- Links a balancer's rod to a lever on a robot's lower arm.
- Datum: the lever's outer face, 80 across, of aluminium. Depths run inward.
- The lever has a 25 mm reamed hole. A fork gap runs from 32 to 76 deep; beyond it the hole goes on to 114.
- The rod's eye, 38 wide, sits mid-gap on two needle cups, 25 bore and 18 long, without inner rings.
- The face has eight M6 threads on a 62 circle, at 36° steps; the places at 126° and 306° are plain.
- The eye swings by about 185° under 3.5 to 6.8 kN. A crash pulls once with 70 kN.
- It must come out again after years in place.
- The rear end of the balancer's barrel has two M12 threads. Screws put in there push the piston and take the springs' pull off this pin.
- 300 a year.

The needles run straight on this pin, so its surface must be hard while its core stays tough for the crash. 16MnCr5 is turned, case-hardened and ground where they run.

Each needle cup takes half the load, 12 mm inside the fork's wall. The pin slips into its hole, so each wall bears it along some 20 mm, and the lever to the middle of that is 10 + 12 = 22 mm. In a crash the pin sees 35,000 x 22 / 1,527 = 504 MPa, and its core yields at about 590 MPa; in daily work it sees a tenth of that.

At 96 mm long it reaches 20 mm into the far wall, so both sides of the fork carry it. A long chamfer at the tip finds the eye and the far hole.

A flange, 78 across and 7 thick, takes eight M6 screws, which keep the pin from turning and wandering in the aluminium. Its two remaining places are threaded M6. Screws put in there press on the lever's plain face and jack the pin out. Before that, the two M12 screws in the barrel must have taken the springs' pull off the pin, or up to 6.8 kN snatches the rod away as the pin leaves the eye.

CAD program (FreeCAD, mm):

```python
"""Lever pin."""

import math
import FreeCAD as App
import Part
from FreeCAD import Vector


def polar(radius, angle, centre=(0, 0)):
    return (centre[0] + radius * math.cos(math.radians(angle)), centre[1] + radius * math.sin(math.radians(angle)))


def circle_of(radius, count, start=0, centre=(0, 0)):
    return [polar(radius, start + k * 360 / count, centre) for k in range(count)]


EDGE = 0.5
CLEARANCE = {3: 3.4, 4: 4.5, 5: 5.5, 6: 6.6, 8: 9, 10: 11, 12: 13.5, 16: 17.5}
SLIP = 0.04  # off a shaft's diameter
NEEDLES_BORE = 25
PIN_LEAD_IN = 1.5
LEVER_FLANGE, LEVER_PIN_LENGTH, LEVER_JACKS = (78, 7), 96, circle_of(31, 2, 126)
LEVER_SCREWS = [polar(31, 126 + 36 * k) for k in range(10) if k % 5]


def section(profile):
    points = [Vector(r, 0, z) for r, z in profile]
    return Part.Face(Part.makePolygon(points + points[:1]))


def through_holes(points, diameter):
    return [Part.makeCylinder(diameter / 2, LEVER_FLANGE[1] + 2, Vector(x, y, -1)) for x, y in points]


JOURNAL_D = NEEDLES_BORE - SLIP
FLANGE_R = LEVER_FLANGE[0] / 2
LEVER_PIN_PROFILE = [
    (0, -LEVER_PIN_LENGTH),
    (JOURNAL_D / 2 - PIN_LEAD_IN, -LEVER_PIN_LENGTH),
    (JOURNAL_D / 2, 2 * PIN_LEAD_IN - LEVER_PIN_LENGTH),
    (JOURNAL_D / 2, 0),
    (FLANGE_R - EDGE, 0),
    (FLANGE_R, EDGE),
    (FLANGE_R, LEVER_FLANGE[1] - EDGE),
    (FLANGE_R - EDGE, LEVER_FLANGE[1]),
    (0, LEVER_FLANGE[1]),
]
# M6 clearance holes for the screws, M6 threads for the jacks
LEVER_PIN_HOLES = through_holes(LEVER_SCREWS, CLEARANCE[6]) + through_holes(LEVER_JACKS, 6)

pin = section(LEVER_PIN_PROFILE).revolve(Vector(0, 0, 0), Vector(0, 0, 1), 360)
pin = pin.cut(LEVER_PIN_HOLES)

result = pin
Part.show(result)
```
